A robot's wrist shaft runs in two 608 bearings (8 × 22 × 7 mm), each seated in its own half of a printed forearm. The halves could shift against each other, and then the shaft would bind. Design the piece that keeps the two seats in line. Both seats are 21.95 mm in diameter and open towards each other. Measured from the rear bearing's inner face, the halves meet at 3.5 mm and the front bearing begins at 13 mm; each seat has a 0.5 mm lead-in where they meet. A 12 mm sleeve turns with the shaft between the inner rings. A belt behind the forearm puts about 130 N of side load on the rear bearing. The piece stands still, indoors, and ten a year are made.

A ring in the same bores as the bearings lines up the halves directly, with no extra dowels to place. I turn it from 6061-T6 bar, since a print would not hold the diameter closely enough.

Its outside is 21.93 mm, 0.02 mm under the seats: it goes in by hand and leaves almost no shift. Only about 2.7 mm of it bears in the rear half. If the ring took the whole side load, the pressure there would be 130 / (21.9 × 2.7) = 2.2 MPa, which the print can stand.

The length is 12.75 mm in a 13 mm gap. The missing 0.25 mm matters: a ring that was too long would hold the halves apart or press on the bearings. The 17 mm bore touches only the outer rings and clears the turning sleeve by 2.5 mm all round. Edges are broken by 0.3 mm, so the ring enters the seats without scraping them.

CAD program (CadQuery, mm):

```python
"""Wrist distance ring. Lies across the parting, and lines up the seats of the two 608 bearings.

Z runs along the shaft to the front; the rear bearing's inner face is at z = -46.5."""

import cadquery as cq

BEARINGS = {"6708": (40, 50, 6), "6005": (25, 47, 12), "6805": (25, 37, 7), "608": (8, 22, 7), "688": (8, 16, 5), "685": (5, 11, 5)}
EDGE = 0.3
PRINT_PRESS = 0.05
END_PLAY = 0.25
PUSH_FIT = 0.02  # play of a dowel or an outer ring that goes in by hand
LIP = 1.5
FORE_FRONT = -25
FORE_BACK = -55

WRIST_GAP = (FORE_BACK + LIP + 7, FORE_FRONT - LIP - 7)  # between the two 608 bearings
WRIST_DISTANCE_RING = (BEARINGS["608"][1] - PRINT_PRESS - PUSH_FIT, WRIST_GAP[0], WRIST_GAP[1] - END_PLAY)
WRIST_LAND = 17

d, z0, z1 = WRIST_DISTANCE_RING

result = (
    cq.Workplane("XY", origin=(0, 0, z0))
    .circle(d / 2)
    .circle(WRIST_LAND / 2)
    .extrude(z1 - z0)
    .faces("|Z")
    .edges()
    .chamfer(EDGE)
)
```
